Behind the rear bearing of a fan motor, the shaft's end faces a circuit board at 325 V, and this part must close the bearing's bore and insulate the unearthed shaft from that board. Measured from the motor flange's rear face, a ring groove round the bore is 1.5 mm deep, 25.6 mm inside and 30.4 mm outside; the shaft ends at 3 mm, can move 0.5 mm further back, and carries a 12 mm retaining ring, while the board's underside lies at 7 mm. The motor runs at 2,600 rpm in air from -25 to 50 °C, its electronics are sealed to IP44, and 50,000 are built a year.

Only 3.5 mm lies between the shaft, when pushed back, and the live board. I split it into 0.9 mm of running clearance, a 2 mm top and 0.6 mm to the board, so solid plastic covers the whole end of the shaft. Soldered leads stand a millimetre or more out of a board's underside, so none may come through it over the cap.

A flat disc would strike the shaft, which stands 3 mm out of the flange. The part is therefore a round cup, 30 mm across and 7.9 mm high, and the retaining ring turns freely inside it.

Its 2 mm rim stands in the 2.4 mm groove with 0.2 mm on each side for glue. The glue seals the bore and holds the cap without screws, which would bring metal close to the board.

PBT-GF30 in a V0 grade insulates and does not feed a fire on the board. The side leans inward by 0.1 mm toward the top, inside and out, so an open-and-shut injection mould releases it.

The part in OpenSCAD (millimetres):

```openscad
// Bearing cap. Shuts the bearing bore, and insulates the shaft from the board.
// z points from the motor to the board: the flange's rear face is at BASE_Z,
// not at zero, and the board's underside at BOARD_Z.

$fn = 96;

BASE_Z = 27;
BOARD_Z = 34;
CAP_D = 30;
CAP_T = 2;
CAP_SINK = 1.5;
CAP_TOP = BOARD_Z - 0.6;

r = CAP_D / 2;
rim = BASE_Z - CAP_SINK;
top = CAP_TOP;

function unit(v) = v / norm(v);

// The arc that rounds corner i of a closed outline.
function rounded(points, i, radius, steps = 24) =
    let (
        n = len(points),
        p = points[i],
        u = unit(points[(i + n - 1) % n] - p),
        v = unit(points[(i + 1) % n] - p),
        half = acos(u * v) / 2,
        centre = p + unit(u + v) * radius / sin(half),
        start = p + u * radius / tan(half) - centre,
        from = atan2(start[1], start[0]),
        sweep = (cross(u, v) < 0 ? 1 : -1) * (180 - 2 * half)
    )
    [for (k = [0:steps])
        let (a = from + sweep * k / steps)
        centre + radius * [cos(a), sin(a)]];

// A body of revolution about z; rounds are [corner, radius].
module turned(points, rounds = []) {
    rotate_extrude()
        polygon([
            for (i = [0:len(points) - 1])
                let (radius = [for (c = rounds) if (c[0] == i) c[1]])
                each (len(radius) > 0 ? rounded(points, i, radius[0]) : [points[i]])
        ]);
}

turned(
    [
        [r - CAP_T, rim],
        [r, rim],
        [r - 0.1, top],
        [0, top],
        [0, top - CAP_T],
        [r - CAP_T - 0.1, top - CAP_T]
    ],
    rounds = [[2, 2], [5, 0.5]]
);
```
